This plate is the deck and all four arms of a small guarded quadcopter; 3,000 are needed a year. From its middle, with x aft and y to the right, motors hang below it at (±52.5, ±55) mm on M2 screws, on circles of 9 and 12 mm, and each pushes up with 8.3 N. M3 standoffs meet it from below at (±52, ±5) and (0, ±50.5), a control board hangs on M2 screws on a 25.5 or 20 mm square, and rubber dampers with 7.5 mm necks button in at (-57, ±21.3) and (-31.5, 0). A 38 mm wide battery of 190 g lies across the middle under a 20 mm strap, its leads come up from below behind the board, and a camera bracket 24.4 mm wide rises past the nose ahead of x = -59. It must be light, and stiff in bending.

Stiffness at low mass decides this plate. The arms run at 45 degrees, so I use aluminium 7075-T6, which is equally stiff in every direction, 3.5 mm thick. Pockets 2.7 mm deep in the underside leave a 0.8 mm skin with ribs along the edges, and take off a third of the mass. At a rear arm's pocketed section, 25.5 mm from the motor, 8.3 N gives 212 N mm on 8.2 mm³, or 26 MPa.

Braces tie each front and rear arm to the side standoff between them. The windows remove metal between the braces, and the rear one passes the battery leads. Two slots, 3.4 x 22 mm, take the strap, and the nose is notched for the camera bracket. The pockets call for milling: pockets, holes and outline come from one side, which keeps them in register. The plate is then turned over to chamfer the top edges by 0.3 mm, where the battery leads cross them. The strap runs under the plate from slot to slot and turns square round the slots' lower edges, which would chafe it, if left sharp, until it drops the battery. So the lower edges of both strap slots have a 0.3 mm chamfer too, cut from below along with the pockets. The 1.2 mm ribs between these slots and the pockets keep 0.9 mm at the lower face.

The part in FreeCAD (millimetres):

```python
"""Top plate."""

import math

import FreeCAD as App
import Part
from FreeCAD import Vector

ROTOR_X, ROTOR_Y = 52.5, 55
DECK_T = 3.5
POST_X, POST_Y, SIDE_POST_Y = 52, 5, 50.5
STACK_PITCH, SMALL_STACK_PITCH = 25.5, 20  # standard flight-stack squares, M2
M2_CLEAR = 2.1
M3_CLEAR = 3.2
QUARTERS = [(-1, -1), (-1, 1), (1, 1), (1, -1)]
ROTORS = [(i * ROTOR_X, j * ROTOR_Y) for i, j in QUARTERS]
POSTS = [(i * POST_X, j * POST_Y) for i, j in QUARTERS] + [(0, -SIDE_POST_Y), (0, SIDE_POST_Y)]
STACK = [(i * STACK_PITCH / 2, j * STACK_PITCH / 2) for i, j in QUARTERS]
SMALL_STACK = [(i * SMALL_STACK_PITCH / 2, j * SMALL_STACK_PITCH / 2) for i, j in QUARTERS]
DAMPER_X, DAMPER_Y, REAR_DAMPER_X = -57, 21.3, -31.5
DAMPERS = [(DAMPER_X, -DAMPER_Y), (DAMPER_X, DAMPER_Y), (REAR_DAMPER_X, 0)]
NOSE_X = -57.5
ARM_ANGLE = 45
ARM_EDGE = [(-10, 3.8, 4), (-5, 7, 2), (4.5, 7, 2), (9.8, 0, 8)]  # along and across the arm, from the rotor's axis
MOTOR_CIRCLES, SHAFT_RELIEF_D = (9, 12), 4.5  # standard M2 motor patterns
TAIL_EDGE = [(54, 0, 1.5), (58.8, 4.3, 4), (33, 28.6, 3)]
SIDE_EDGE = [(25.8, 35.3, 3), (0, 55.7, 4), (-25.8, 35.3, 3)]
NOSE_EDGE = [(-41, 37, 4), (-53.5, 28.3, 5), (-63.8, 28.3, 6.5), (-63.8, 16.5, 5), (NOSE_X, 11.5, 3)]
SIDE_WINDOW = [(0, 46.8, 2), (19.8, 30, 3), (13, 22, 3), (-13, 22, 3), (-19.8, 30, 3)]
REAR_WINDOW = [(26, 22.5, 3), (47.7, 4.5, 1.5)]
FRONT_WINDOW = [(-25, 9.5, 3), (-25, 18.5, 4), (-34.5, 28, 4), (-48, 23, 4), (-51.5, 12, 4), (-44, 5.5, 4)]
STRAP_SLOT_X, STRAP_SLOT_L, STRAP_SLOT_W = 17.1, 22, 3.4  # for 20 webbing
SIDE_SLOT_Y, SIDE_SLOT_L, SIDE_SLOT_W = 14.5, 17, 4
VENT_X, VENT_L, VENT_W = 3.3, 19, 3
SLOT_R, PLATE_CHAMFER = 1, 0.3
POCKET_DEPTH, POCKET_R = 2.7, 1.5  # pockets in the underside take a third off the aluminium plate's mass
QUARTER_POCKETS = [[(4.6, 50.5), (1.8, 46.9), (20, 31.5), (23.2, 35.8)]]  # side braces
SIDE_POCKETS = [[(29, 21.7), (47, 6.8), (50.5, 10.4), (33.2, 26.6)], [(-50.3, 23.8), (-36, 29.2), (-40.5, 35), (-50.3, 28.7)],  # tail and nose braces
                [(-13, 17.6), (13, 17.6), (13, 20.9), (-13, 20.9)], [(-56.3, 8.5), (-52, 8.5), (-52, 15.3), (-56.3, 15.3)]]
MIDDLE_POCKETS = [[(-20, 15), (-23.8, 15)], [(20, 15), (24.8, 15)], [(-37.5, 4.8), (-48.8, 4.4)],
                  [(14.2, 7.8), (7.6, 7.8), (7.6, 11.3), (-7.6, 11.3), (-7.6, 7.8), (-14.2, 7.8)]]
ARM_POCKETS = [(-1, [(-9, 2.5), (-36, 3.6)]), (-1, [(-37.5, 3.4), (-51.5, 3.4)]), (1, [(-9, 2.5), (-27, 3)]), (1, [(-40, 3), (-51.5, 3)])]  # along and across
NECK_D = 7.5


def outline(corners):
    """A face through corners (x, y, radius)."""
    points = [Vector(x, y, 0) for x, y, _ in corners]
    arcs = []
    for k, (_, _, radius) in enumerate(corners):
        corner = points[k]
        back = (points[k - 1] - corner).normalize()
        ahead = (points[(k + 1) % len(points)] - corner).normalize()
        half_angle = back.getAngle(ahead) / 2
        tangent = radius / math.tan(half_angle)
        middle = (back + ahead).normalize() * (radius / math.sin(half_angle) - radius)
        arcs.append((corner + back * tangent, corner + middle, corner + ahead * tangent))
    edges = []
    for k, (start, middle, end) in enumerate(arcs):
        edges.append(Part.Arc(start, middle, end).toShape())
        edges.append(Part.LineSegment(end, arcs[(k + 1) % len(arcs)][0]).toShape())
    return Part.Face(Part.Wire(edges))


def slot(x, y, length, width):
    """A rounded rectangle centred on (x, y), length along x."""
    return outline([(x + i * length / 2, y + j * width / 2, SLOT_R) for i, j in QUARTERS])


def across_x(corners):
    """The corners and their mirror image in the x axis."""
    return corners + [(x, -y, r) for x, y, r in reversed(corners) if y]


def flipped(corners, i=1, j=1):
    return [(i * x, j * y, r) for x, y, r in corners]


def on_arm(along, across, i=1, j=1):
    """A place measured from the rotor's axis in quarter (i, j)."""
    p = App.Rotation(Vector(0, 0, 1), ARM_ANGLE).multVec(Vector(along, across, 0))
    return i * (ROTOR_X + p.x), j * (ROTOR_Y + p.y)


MOTOR_HOLES = [(x + d / 2 * i, y + d / 2 * j) for x, y in ROTORS for d in MOTOR_CIRCLES for i, j in ((1, 0), (0, 1), (-1, 0), (0, -1))]


def top_plate_blank():
    arm = [(*on_arm(u, -v), r) for u, v, r in across_x(ARM_EDGE)]
    plan = outline(across_x(TAIL_EDGE + arm + SIDE_EDGE + flipped(arm, i=-1)[::-1] + NOSE_EDGE))
    windows = [outline(across_x(REAR_WINDOW))]
    for j in (-1, 1):
        windows.append(outline(flipped(SIDE_WINDOW, j=j)))
        windows.append(outline(flipped(FRONT_WINDOW, j=j)))
        windows.append(slot(0, j * SIDE_SLOT_Y, SIDE_SLOT_L, SIDE_SLOT_W))
        windows.append(slot(j * STRAP_SLOT_X, 0, STRAP_SLOT_W, STRAP_SLOT_L))
        windows.append(slot(j * VENT_X, 0, VENT_W, VENT_L))
    up = Vector(0, 0, DECK_T)
    return plan.extrude(up).cut([w.extrude(up) for w in windows])


def top_plate_pockets():
    def rounded(points):
        return [(x, y, POCKET_R) for x, y in points]

    right = [flipped(rounded(p), i) for p in QUARTER_POCKETS for i in (-1, 1)] + [rounded(p) for p in SIDE_POCKETS]
    right += [[(*on_arm(u, v, i), r) for u, v, r in across_x(rounded(p))] for i, p in ARM_POCKETS]
    pockets = [across_x(rounded(p)) for p in MIDDLE_POCKETS] + [flipped(p, j=j) for p in right for j in (-1, 1)]
    return [outline(corners).extrude(Vector(0, 0, POCKET_DEPTH)) for corners in pockets]


TOP_PLATE_HOLES = {M2_CLEAR: STACK + SMALL_STACK + MOTOR_HOLES, M3_CLEAR: POSTS, SHAFT_RELIEF_D: ROTORS, NECK_D: DAMPERS}

plate = top_plate_blank()
plate = plate.makeChamfer(PLATE_CHAMFER, [e for e in plate.Edges if e.CenterOfMass.z > DECK_T - 0.01])
strap_edges = [e for e in plate.Edges  # the strap turns round these, below
               if e.CenterOfMass.z < 0.01
               and abs(abs(e.CenterOfMass.x) - STRAP_SLOT_X) < STRAP_SLOT_W
               and abs(e.CenterOfMass.y) < STRAP_SLOT_L / 2 + SLOT_R]
plate = plate.makeChamfer(PLATE_CHAMFER, strap_edges)
plate = plate.cut(top_plate_pockets())
holes = [Part.makeCylinder(d / 2, DECK_T + 2, Vector(x, y, -1)) for d, places in TOP_PLATE_HOLES.items() for x, y in places]
plate = plate.cut(holes).removeSplitter()

result = plate
Part.show(result)
```
